- Shaft on the hinge line of a powered jaw. It passes a belt drive from the robot's arm to the jaw's wheels, while the jaw swings round it.
- Everything on it is bought with a half inch (12.7 mm) hex bore. From the lower end: two bearings to 16.5, a 22 mm pulley to 38.5, two bearings to 55, a second 22 mm pulley to 77.
- In each pair, one bearing sits in the arm and the other in the jaw.
- The stack must be held at both ends by something that comes off with a hand tool. The shaft is pushed in lengthwise, through all the bores.
- Torque up to 1.4 N m; each belt pulls with about 100 N.
- Wanted: four a year, plus easy spares.

The bores settle the section: 12.7 mm hex, which also drives both pulleys without keys. What remains is the material, the length and how the ends hold.

The upper pulley hangs about 15 mm beyond its bearing. With 100 N of belt pull that is 1.5 N m, or 7 MPa on a modulus of 213 mm³. Steel would be wasted weight at the end of an arm. I use 7075-T6 bar, whose hard flats resist bruising by the bearings' hex bores.

The bar is sawn and faced to 77 mm, the same as the stack, with a tolerance of +0.2/0. Bearing widths are toleranced only downward, and a pulley that measures over 22 mm has its hub faced back to that, so a washer at each end stops on the shaft, leaves the stack some tenths of play and does not squeeze the bearings. A bar that comes out short would let the screws clamp the stack, so it is not used. Each end is tapped M6, 13 mm deep, for one screw. The corners are chamfered at both ends, so that the bar finds its way through four bearings and a pulley.

CAD program (build123d, mm):

```python
"""Elbow shaft."""

import math
from build123d import *

TUBE = 25
HEX = 12.7
THIN = 2
PLATE = 5
HEX_BEARING = dict(outside=28.575, flange=31.1, bore=None, depth=6.5)  # FR8 flanged bearing with a hex bore
LEAD_IN = 0.4  # chamfer at the mouth of a seat and on the end of a shaft
FLANGE, RING_PROUD = 1.5, 0.25  # the inner ring stands proud of the outer one on the plain side
RING = HEX_BEARING["depth"] + RING_PROUD
SHAFT_THREAD = (6, 1, 13, 17)
PULLEY_LONG = 22
RAIL_IN = 275
RAIL_OUT = RAIL_IN + TUBE
WHEEL_WIDE = 32
WHEEL_DISH = 6
OMNI_WIDE = 38
AXLE_SPACER, GEAR_WIDE, JAW_SPACER = 5, 9, 8.25
BOX_OUT = RAIL_IN - PLATE
BOX_IN = BOX_OUT - 2 * FLANGE - 6 * GEAR_WIDE
TOWER_IN = 130
BEAM_IN = 25
BEAM_OUT = BEAM_IN + TUBE
HEAD_LOW = 135
HEAD_TOP = HEAD_LOW + TUBE
JAW_TOP = HEAD_TOP + 2 * RING  # outer face of the upper jaw plate
JAW_LOW = HEAD_LOW - 2 * RING
JAW_WHEEL_WIDE = 25.4
EAR_IN = BEAM_OUT + THIN
ROLLER_OUT = EAR_IN + 2 * RING  # outer face of a roller arm plate
ROLLER_WHEEL_WIDE = 12.7
DOUBLE_LONG = 26.5


def polar(r, angle, centre=(0, 0)):
    return (centre[0] + r * math.cos(math.radians(angle)), centre[1] + r * math.sin(math.radians(angle)))


def hexagon(across):
    return Face(Wire.make_polygon([polar(across / math.sqrt(3), 60 * k) for k in range(6)]))


def rod(d, start, end):
    start, end = Vector(start), Vector(end)
    return Solid.make_cylinder(d / 2, (end - start).length, Plane(start, z_dir=end - start))


def disc(d, z0, z1, at=(0, 0)):
    return rod(d, (*at, z0), (*at, z1))


def prism(face, z0, z1):
    return Solid.extrude(face.moved(Pos(0, 0, z0)), (0, 0, z1 - z0))


def lathed(points):
    """A solid of revolution about z from its corners (r, z)."""
    return Solid.revolve(Face(Wire.make_polygon([(r, 0, z) for r, z in points])), 360, Axis.Z)


def built(adds, cuts=()):
    """A piece from its bosses, less its holes and pockets."""
    with BuildPart() as piece:
        add(adds)
        if cuts:
            add(list(cuts), mode=Mode.SUBTRACT)
    return piece.part


def tapped(thread, z, way):
    size, pitch, deep, drilled = thread
    return [disc(size, z, z + way * deep), disc(size - pitch, z + way * deep, z + way * drilled)]


def chamfered_hex(across, z0, z1):
    with BuildPart() as piece:
        add(prism(hexagon(across), z0, z1))
        end, run = across / 2 - LEAD_IN, 3
        add(lathed([(0, z0), (end, z0), (end + run, z0 + run), (end + run, z1 - run), (end, z1), (0, z1)]), mode=Mode.INTERSECT)
    return piece.part


def hex_bar(across, long, thread):
    """Hex bar along z from 0, tapped at both ends, or right through if it is short."""
    bores = [disc(thread[0], 0, long)] if long < 2 * thread[3] + 4 else tapped(thread, 0, 1) + tapped(thread, long, -1)
    return built([chamfered_hex(across, 0, long)], bores)


WHEEL_SEAT = RAIL_OUT + FLANGE + AXLE_SPACER
HUB_END = WHEEL_SEAT + WHEEL_WIDE - WHEEL_DISH
SHAFTS = {  # name: where it starts and ends along its axis
    "Rear axle": (RAIL_IN - FLANGE - AXLE_SPACER - GEAR_WIDE, HUB_END),
    "Middle axle": (BOX_IN - RING, HUB_END + JAW_SPACER),
    "Front axle": (RAIL_IN - FLANGE - AXLE_SPACER - 2 * GEAR_WIDE, RAIL_OUT + FLANGE + OMNI_WIDE),
    "Jack shaft": (-(TOWER_IN - PLATE + RING), TOWER_IN - PLATE + RING),
    "Elbow shaft": (JAW_LOW - FLANGE, JAW_TOP + FLANGE + PULLEY_LONG),
    "Jaw wheel shaft": (JAW_LOW - FLANGE - JAW_WHEEL_WIDE, JAW_TOP + FLANGE + JAW_WHEEL_WIDE),
    "Roller hinge shaft": (-(ROLLER_OUT + FLANGE + DOUBLE_LONG), ROLLER_OUT + FLANGE),
    "Roller shaft": (
        -(ROLLER_OUT + FLANGE + 2 * GEAR_WIDE + PULLEY_LONG + 6 * ROLLER_WHEEL_WIDE), ROLLER_OUT + FLANGE + 3 * GEAR_WIDE + 7 * ROLLER_WHEEL_WIDE
    ),
}
name = "Elbow shaft"

result = hex_bar(HEX, SHAFTS[name][1] - SHAFTS[name][0], SHAFT_THREAD)
```
